This part joins a robot's hollow forearm reducer to the elbow housing. Datum: the housing's front face, on the reducer's axis; y across, z up, x forward.

The housing face spans about y −66 to 110, z −60 to 50 round its opening, and on the −y side goes on to y −72 and z −78. It has M6 threads at y −56 and 100, z −50 and 40, and 5 mm dowels standing out 8 mm at (104.5, −5) and (−20, 44.5).

The reducer's rear face sits at x = 12. Its case is 85 mm across and 27.5 long, with twelve M4 threads on a 74 mm circle; a 42 mm shaft passes back through the middle. A 108 mm ring turns from x = 40 on.

Behind, a belt motor's four posts (M5) stand at y 50.7 and 76.7, z ±37, and its tensioner (M5) at (24, −46). The forearm has a 5 mm wide zero notch on its +y side, at z = 0; a gauge must lie in it and in a like notch in this part's front. Peak tilt is 236 N m, torque 127 N m. It moves with the arm, so keep it light. 400 a year.

It is a plate with a nose, and it has to be light and stiff. I sand-cast it in A356, heat-treat it to T6 and mill it from both sides.

The plate is 16 mm thick and 177 × 111 mm, which just covers the housing's face round its opening. At 236 N m, two M6 screws 90 mm from the other pair carry about 1.3 kN each.

The nose holds the reducer's case in an 85 mm bore 26 mm deep, with a 12 mm floor for the M4 screws, whose heads lie on the housing side. It ends at x = 38, 2 mm short of the turning ring.

One dowel enters a reamed 5 mm hole and places the part. The other enters a slot 5.02 mm wide that points at the first, so it only sets the angle and small errors in spacing can't jam it. Posts and tensioner get blind M5 threads 9.5 mm deep.

The model, in FreeCAD:

```python
"""J4 flange. The housing's face lies at x = 110 here, so x is 110 more than in the brief; y and z are the same."""

import math
import FreeCAD as App
import Part
from FreeCAD import Vector

STOCK, DRAFT = 3, 1.5  # what is left on the casting for milling, and its draft in degrees; it is heat-treated to T6 before it is milled
LEAD_IN = 0.5  # a plain chamfer
LEAN = math.tan(math.radians(DRAFT))


def polar(r, angle, x=0, y=0):
    return x + r * math.cos(math.radians(angle)), y + r * math.sin(math.radians(angle))


def ring(d, count, start=0):
    """Spots on a bolt circle."""
    return [polar(d / 2, start + 360 * k / count) for k in range(count)]


def four(a, b, x=0, y=0):
    """The corners of a by b."""
    return [(x + a / 2, y - b / 2), (x + a / 2, y + b / 2), (x - a / 2, y + b / 2), (x - a / 2, y - b / 2)]


def wrap(spots, r, z):
    """The wire at height z of a band that is laid anticlockwise round circles of radius r."""
    following = spots[1:] + spots[:1]
    outs = [math.degrees(math.atan2(y1 - y0, x1 - x0)) - 90 for (x0, y0), (x1, y1) in zip(spots, following)]
    edges = []
    for (x, y), (x1, y1), a, b in zip(spots, following, outs[-1:] + outs[:-1], outs):
        turn = (b - a) % 360
        arrive = Vector(*polar(r, a, x, y), z)
        middle = Vector(*polar(r, a + turn / 2, x, y), z)
        leave = Vector(*polar(r, b, x, y), z)
        onward = Vector(*polar(r, b, x1, y1), z)
        edges += [Part.Arc(arrive, middle, leave).toShape(), Part.LineSegment(leave, onward).toShape()]
    return Part.Wire(edges)


def prism(spots, r, low, high):
    return Part.Face(wrap(spots, r, low)).extrude(Vector(0, 0, high - low))


def flat(low, high):
    """All that a milled face clears away."""
    return Part.makeBox(400, 400, high - low, Vector(-200, -200, low))


POINT = 0.3  # height of a drill's point, in diameters


def drilled(spot, d, depth):
    """A blind hole up from the housing's face, with the drill's point."""
    x, y = spot
    return [
        Part.makeCylinder(d / 2, depth, Vector(x, y, ELBOW_FRONT)),
        Part.makeCone(d / 2, 0, POINT * d, Vector(x, y, ELBOW_FRONT + depth)),
    ]


# The part is drawn with its x axis upright: spots are (y, z) and heights are x.
J4_CASE_D = 85
J4_CASE_SPOTS = ring(74, 12, 15)
ELBOW_FRONT = 110
ELBOW_CORNERS, ELBOW_R = four(156, 90, 22, -5), 12
ELBOW_SPOTS, DOWEL_SPOTS = four(156, 90, 22, -5), [(-20, 44.5), (104.5, -5)]
J4_DOWEL_D, J4_DOWEL_DEPTH = 5, 10
FLANGE_T, NOSE_D, NOSE_X = 16, 108, 148
J4_CASE_X = 122
J4_JACK = (24, -46)
J4_MOTOR_Y = 63.7
J4_POST_SPOTS = four(26, 74, J4_MOTOR_Y)
SLOT_W, SLOT_TRAVEL = J4_DOWEL_D + 0.02, 0.5
SLOT_SPOT, ROUND_SPOT = DOWEL_SPOTS
slot_angle = math.degrees(math.atan2(ROUND_SPOT[1] - SLOT_SPOT[1], ROUND_SPOT[0] - SLOT_SPOT[0]))
DOWEL_SLOT = [polar(way * SLOT_TRAVEL, slot_angle, *SLOT_SPOT) for way in (1, -1)]


def j4_flange_outside():
    low, top = ELBOW_FRONT - STOCK, ELBOW_FRONT + FLANGE_T
    r = ELBOW_R - 1.5
    plate = Part.makeLoft([wrap(ELBOW_CORNERS, r, low), wrap(ELBOW_CORNERS, r - (top - low) * LEAN, top)], True, True)
    plate = plate.makeFillet(2, [e for e in plate.Edges if abs(e.CenterOfMass.z - top) < 1e-4])

    height = NOSE_X + STOCK - ELBOW_FRONT
    nose_r = (NOSE_D - 12) / 2
    nose = Part.makeCone(nose_r, nose_r - height * LEAN, height, Vector(0, 0, ELBOW_FRONT))
    flange = plate.fuse(nose).removeSplitter()

    # the fillet where the nose meets the plate
    toe_r = nose_r - FLANGE_T * LEAN
    toe = [e for e in flange.Edges
           if all(abs(v.Z - top) < 1e-4 and abs(math.hypot(v.X, v.Y) - toe_r) < 1e-3 for v in e.Vertexes)]
    return flange.makeFillet(3, toe)


def j4_flange_room():
    """The cored hole; the reducer's seat opens it from the front."""
    return Part.makeCone(25, 26, 30 + STOCK, Vector(0, 0, J4_CASE_X - 30))


outside = j4_flange_outside()
room = j4_flange_room()

# housing face
features = [flat(ELBOW_FRONT - 14, ELBOW_FRONT)]

# J4 case screws
for x, y in J4_CASE_SPOTS:
    features.append(Part.makeCylinder(4.5 / 2, J4_CASE_X - ELBOW_FRONT + 0.5, Vector(x, y, ELBOW_FRONT)))

# dowel
features.append(Part.makeCylinder(J4_DOWEL_D / 2, J4_DOWEL_DEPTH, Vector(*ROUND_SPOT, ELBOW_FRONT)))
features += drilled(ROUND_SPOT, J4_DOWEL_D - 0.2, J4_DOWEL_DEPTH + 1)

# dowel slot
features.append(prism(DOWEL_SLOT, SLOT_W / 2, ELBOW_FRONT, ELBOW_FRONT + J4_DOWEL_DEPTH))

# motor posts and tension block: M5, 9.5 deep
for x, y in J4_POST_SPOTS + [J4_JACK]:
    features.append(Part.makeCylinder(5 / 2, 9.5, Vector(x, y, ELBOW_FRONT)))
    features += drilled((x, y), 4.2, 9.5 + 3 * 0.8)

# nose
features.append(flat(NOSE_X, NOSE_X + 14))

# J4 reducer seat
features.append(Part.makeCylinder(J4_CASE_D / 2, NOSE_X - J4_CASE_X, Vector(0, 0, J4_CASE_X)))
features.append(Part.makeCone(J4_CASE_D / 2, J4_CASE_D / 2 + LEAD_IN, LEAD_IN, Vector(0, 0, NOSE_X - LEAD_IN)))

# housing screws, with their spot faces
spot_face = ELBOW_FRONT + FLANGE_T - 2
for x, y in ELBOW_SPOTS:
    features.append(Part.makeCylinder(6.6 / 2, FLANGE_T, Vector(x, y, spot_face - FLANGE_T)))
    features.append(Part.makeCylinder(14 / 2, 4, Vector(x, y, spot_face)))

# zero mark
features.append(prism([(70, 0), (84, 0)], 2.5, spot_face, spot_face + 3))

piece = outside.cut(room)
for feature in features:
    piece = piece.cut(feature)
piece = piece.removeSplitter()

# x, y and z of the drawing become y, z and x
turn = App.Placement(Vector(0, 0, 0), App.Rotation(Vector(1, 1, 1), 120))
result = piece.transformed(turn.toMatrix())
Part.show(result)
```
